This is the tool spindle of a driven holder. All distances are from its front end, in mm.

- Front: ER20 collet (DIN 6499) and its M25 x 1.5 nut, tightened to 70 N m. The reaction must be held at the spindle, not through the gears.
- Pressed-on guard ring: 32 bore, web from 22 to 27.5.
- Lip seal on 30 diameter, 28.6 to 35.6.
- Three bearings, 25 bore, 43 to 70; lock nut M25 x 1.5, 12 wide, behind.
- Needle rollers running on 18 diameter, 100 to 116.
- Gear: 15 bore, from 117.5; key 5 x 5 x 14; circlip at 131.5. A cover lies at 134.7.
- Ring, bearings and nut go on from the rear.
- 1,500 N along and 1,000 N across at the front end; 20 N m; 6,000 rpm.
- Collet seat run-out 0.01 at most.
- 480 a year.

Since everything goes on from the rear, the diameters fall toward the tail: 32, 30, 25, 22, 18 and 15.

The collet taper opens at 20 and narrows at 8 degrees a side to a 13.2 bore, 36 deep. It ends 7 mm ahead of the bearings, so the journal is solid. The side load bends it with 1,000 N × 43 mm; in the 24.5 mm relief that is 30 MPa.

A 42 mm disc behind the nut has four slots for a hook spanner, 5.5 wide, 7.5 deep from the rim and 5 long. At its rim, 70 N m is 3.3 kN, which the gear teeth never see.

The rollers run directly on the 18 mm journal, so it must be hard. 16MnCr5 is turned, milled, case-hardened and ground. The taper is ground last, on the finished journals, to run true within 0.005. The keyway is open at the end: a fitted key would stand out past the rollers, so it goes in afterwards.

The model, in CadQuery:

```python
"""Spindle."""

from math import radians, tan
import cadquery as cq

GEAR_W = 11
GEAR_HUB_L = 5
GEAR_RECESS = (25, 2)
HUB_END = 34.5
GEAR_BORE, GEAR_SEAT = 15, 14.99
KEY_W = 5
KEY_DEPTH = 3
KEYWAY_R = 1.6
KEY_L = 14  # square-ended, and all of it in the hub
CLIP_D, CLIP_W, TAIL_Y = 14.3, 1.1, 50.8  # DIN 471 groove, and the spindle's tail end
GEAR_L = GEAR_HUB_L + GEAR_W
CLIP_Y = HUB_END + GEAR_L - GEAR_RECESS[1]
RELIEF_W, RELIEF_DEPTH = 1.5, 0.25  # run-out of the grinding wheel at a shoulder
NOSE_BEARING, TAIL_BEARING, NOSE_SEAL = (25, 42, 9), (18, 26, 16), (30, 40, 7)  # 71905, NK 18/16
SPINDLE_LOCK = (25, 38, 12)
SET_FRONT = -40  # three bearings at the nose: two in tandem take the feed, the third stands back to back with them
SET_BACK = SET_FRONT + 3 * NOSE_BEARING[2]
BODY_D = 22
BODY_END = 14
ER_D = 20
ER_ANGLE = 8
ER_THREAD = 25
ER_THREAD_L = 13.5
TOOL_BORE, TOOL_DEPTH = 13.2, 36
NOSE_Y, DISC_Y, RING_Y, RING_BACK_Y = -83, -67, -62, -52.5
DISC_D, SLOT_W, SLOT_R = 42, 5.5, 13.5  # four slots for a hook spanner
RING_SEAT = 32.04
RING_LAP = (1, 3)


def along(y):
    """A place in the housing as the spindle's own z, which runs forward from its nose."""
    return NOSE_Y - y


RING_WEB = RING_Y + RING_LAP[0], RING_BACK_Y - RING_LAP[1]
LOCK_END = SET_BACK + SPINDLE_LOCK[2] + 1
SPINDLE_NOSE = [(ER_THREAD, 0, 1), (ER_THREAD, along(DISC_Y)), (DISC_D, along(DISC_Y), 0.8)]
SPINDLE_TAIL = [(GEAR_SEAT, along(TAIL_Y), 0.3), (GEAR_SEAT, along(HUB_END)),
                (TAIL_BEARING[0], along(HUB_END), 0.5), (TAIL_BEARING[0], along(BODY_END + 2)), (BODY_D, along(BODY_END)), (BODY_D, along(LOCK_END)),
                (NOSE_BEARING[0], along(LOCK_END), 1), (NOSE_BEARING[0], along(SET_FRONT)),
                (NOSE_SEAL[0], along(SET_FRONT), 0.6), (NOSE_SEAL[0], along(RING_WEB[1])),
                (RING_SEAT, along(RING_WEB[1]), 0.4), (RING_SEAT, along(RING_WEB[0])), (DISC_D, along(RING_WEB[0]), 0.3)]
TAPER_L = (ER_D - TOOL_BORE) / 2 / tan(radians(ER_ANGLE))
SPINDLE_BORE = [(ER_D, 0), (TOOL_BORE, -TAPER_L), (TOOL_BORE, -TOOL_DEPTH)]
NOSE_RELIEF = (22.8, along(DISC_Y), -ER_THREAD_L)  # grooves: diameter, from, to
SPINDLE_GROOVES = [(22.8, along(SET_BACK + 1.5), along(SET_BACK - 1)),
                   (CLIP_D, along(CLIP_Y + CLIP_W), along(CLIP_Y)),
                   *[(d - 2 * RELIEF_DEPTH, along(y + RELIEF_W), along(y)) for d, y in ((GEAR_BORE, HUB_END), (NOSE_BEARING[0], SET_FRONT))]]
SPINDLE_KEYWAY = along(TAIL_Y), along(CLIP_Y - KEY_L)  # open at the end: the key goes in once the spindle is through its tail bearing


def chamfered(corners):
    """The points (radius, z) of a turned section, with its chamfers worked in."""
    points = [cq.Vector(c[0] / 2, c[1]) for c in corners]
    result = []
    for k, (corner, p) in enumerate(zip(corners, points)):
        ends = (points[k - 1], points[(k + 1) % len(points)])
        result += [p + (q - p).normalized() * corner[2] for q in ends] if len(corner) > 2 else [p]
    return [(p.x, p.y) for p in result]


def turned(*corners):
    """Revolves a section about z."""
    return cq.Workplane("XZ").polyline(chamfered(corners)).close().revolve(360, (0, 0), (0, 1))


def keyway(low, high):
    """Its flanks run straight between the two heights."""
    return (
        cq.Workplane("YZ", origin=(GEAR_BORE / 2 - KEY_DEPTH, 0, (low + high) / 2))
        .rect(KEY_W, high - low + 2 * KEYWAY_R)
        .extrude(KEY_W + 2)
        .edges("|X")
        .fillet(KEYWAY_R)
    )


spindle = turned((0, -TOOL_DEPTH), *SPINDLE_BORE[::-1], *SPINDLE_NOSE, *SPINDLE_TAIL[::-1], (0, along(TAIL_Y)))
for d, low, high in (NOSE_RELIEF, *SPINDLE_GROOVES):
    spindle = spindle.cut(turned((d, low), (d + 8, low), (d + 8, high), (d, high)))
spindle = spindle.cut(keyway(*SPINDLE_KEYWAY))

spanner_slots = (
    cq.Workplane("XY", origin=(0, 0, along(DISC_Y)))
    .polarArray(SLOT_R + 10, 0, 360, 4)
    .slot2D(20, SLOT_W)
    .extrude(DISC_Y - RING_Y)
)

result = spindle.cut(spanner_slots)
```
